Nitrogen and argon entering a cryopump freeze first on this uppermost cold panel, at 20 K; charcoal glued beneath it, 2 mm thick, adsorbs hydrogen. Its underside is clamped through indium foil, 48 mm across, to a copper carrier, by four M4 screws on a 39 mm circle. Above this face hang the baffle's rings: their lower edges are 18 mm up at 26 mm radius and fall to 10 mm up at 78 mm radius, and thick frost has to fit beneath them. The baffle shades a circle 157 mm across from room radiation coming straight down. More panels follow every 18 mm below, fed by gas passing down the side. All panels together take up to 4 W. The pump is built 300 times a year.

The panel needs area for frost, shade for the charcoal and a good heat path to its middle. It is a shallow copper dish, opening downward.

The sheet turns down at 92 mm across and falls 30 mm at 45 degrees. That follows the baffle: a flat plate of the same width would have only about 10 mm above its rim, while the cone leaves 15 mm or more for frost over the whole sheet. The skirt also hides the charcoal from gas arriving from above, so argon freezes outside and hydrogen finds its way under. At 153 mm across, the rim stays within the baffle's shade.

Half a millimetre of copper is enough. If all 4 W entered at the rim, it would be about 4 x 1.36 / (2π x 1,000 W/m K x 0.0005 m) = 1.7 K warmer than the clamped middle; 1.36 is the path summed as length over radius.

Spinning needs only a simple former at 300 a year, and the 4 mm corner suits it. Bright nickel plating reflects stray radiation.

The model, in build123d:

```python
"""Top plate."""

from math import cos, radians, sin, tan
from build123d import *

STATION_2_PCD = 39
PANEL_SCREWS = 4
PANEL_T = 0.5
PANEL_KNEE = 46
PANEL_RUN = 30
PANEL_SLOPE = 45
SPIN_R = 4


def make_dish(hole, knee, depth, slope, t, radius=SPIN_R):
    """Spun sheet that opens toward +z; the inside of its flat lies on z = 0."""
    a = radians(slope)
    lip, back = knee + depth / tan(a), knee + t * tan(a / 2)
    with BuildPart() as dish:
        with BuildSketch(Plane.XZ) as section:
            Polygon((hole / 2, -t), (back, -t), (lip + t * sin(a), depth - t * cos(a)), (lip, depth), (knee, 0), (hole / 2, 0), align=None)
            fillet(section.vertices().sort_by_distance((knee, 0, 0))[0], radius)
            fillet(section.vertices().sort_by_distance((back, -t, 0))[0], radius + t)
        revolve(axis=Axis.Z)
    return dish.part


PANEL = (PANEL_KNEE, PANEL_RUN * tan(radians(PANEL_SLOPE)), PANEL_SLOPE, PANEL_T)
sizes = PANEL

with BuildPart() as dish:
    add(make_dish(0, *sizes))
    with PolarLocations(STATION_2_PCD / 2, PANEL_SCREWS, 45):
        Hole(4.5 / 2)

result = dish.part
```
